Design the rear cover of a frameless servo motor in a robot's base. It closes the motor's steel housing, holds the rear shaft bearing and carries the holding brake. Take the housing's rear rim as datum.

- Housing: 88 mm outside, 76 bore; four M3 threads on an 82 circle at 45, 135, 225 and 315°.
- Bearing 35 x 47 x 7, from 3 inside the rim to 4 behind it. It must be free to slide, pressed forward by a wave spring that needs 0.5 of depth.
- Shaft: 35 across, passes right through.
- Brake: 71.98 across, its front face 6.5 behind the rim. It must run true to the shaft. Three M3 screws on a 65 circle at 30, 150 and 270° hold it, and its torque is 3.6 Nm.
- The drive warms up in service.
- One per machine, 100 a year.

Bearing, housing and brake must share one axis, so this is a turned part. Spigot and bearing seat are cut in one chucking. The brake's recess follows in bored jaws.

The spigot has 0.03 mm of play in the 76 bore. An aluminium shield would grow 0.046 mm more than the steel housing per 50 K and jam, so I use C45 as well.

The bearing seat is 7.5 deep: 7 for the bearing and 0.5 for the spring. A 2 mm web with a 40 mm hole backs the spring and clears the shaft.

The flange is 8 mm thick. A recess 72 wide and 1.5 deep in its rear centres the brake, so the screws only have to hold it. They see 3.6/(3 x 0.0325) = 37 N each. Their threads run right through flange and spigot, 9.5 mm long.

The model, in CadQuery:

```python
"""End shield 32H. z = 0 is the reducer's output face: the housing's rear rim lies at z = -109, and the brake's side faces -z.
Seen from behind, with x to the right, the brake's screws stand at 30, 150 and 270 degrees."""

import cadquery as cq

SLIP = 0.03  # play of a pilot, taken off the shaft
BOND = 0.04  # play of the bearing's seat; no retaining compound here, as this bearing must slide

length = 47
can = 88
stator = 76
stack = 36
winding = 4
shaft = 35
bearing_d, bearing_w = 47, 7  # 6807
shield_t = 8
brake = 72
small_screw = 3

WAVE_GAP = 0.5  # behind each motor's rear bearing, which slides in its seat
WINDING_GAP = 2
LEAD_ROOM = 3
REGISTER = 1.5
CLEARANCE = 3.4

face = -length
wall = face - 3 - bearing_w
iron = wall - WINDING_GAP - winding
back = iron - stack - winding - LEAD_ROOM - 3
shield = back - shield_t
brake_seat = shield + REGISTER

top, lip = back + 3, shaft / 2 + 2.5
floor = top - bearing_w - WAVE_GAP
seat_r = (bearing_d + BOND) / 2
pilot_r = (stator - SLIP) / 2

# half section (radius, z)
end_shield_section = [
    (lip, floor),
    (seat_r, floor),
    (seat_r, top - 0.4),
    (seat_r + 0.4, top),
    (pilot_r - 0.5, top),
    (pilot_r, top - 0.5),
    (pilot_r, back),
    (can / 2, back),
    (can / 2, shield + 0.4),
    (can / 2 - 0.4, shield),
    (brake / 2 + 0.3, shield),
    (brake / 2, shield + 0.3),
    (brake / 2, brake_seat),
    (lip, brake_seat),
]

part = cq.Workplane("XZ").polyline(end_shield_section).close().revolve(360, (0, 0, 0), (0, 1, 0))

# clearance holes for the shield's screws
behind = cq.Plane(origin=(0, 0, shield), xDir=(1, 0, 0), normal=(0, 0, -1))
shield_screws = (
    cq.Workplane(behind)
    .polarArray((can + stator) / 4, 45, 360, 4)
    .circle(CLEARANCE / 2)
    .extrude(-shield_t)
)

# tapped holes for the brake's screws
brake_face = cq.Plane(origin=(0, 0, brake_seat), xDir=(1, 0, 0), normal=(0, 0, -1))
brake_screws = (
    cq.Workplane(brake_face)
    .polarArray((brake - 2 * small_screw - 1) / 2, 30, 360, 3)
    .circle(small_screw / 2)
    .extrude(-(shield_t + 3 - REGISTER))
)

result = part.cut(shield_screws).cut(brake_screws)
```
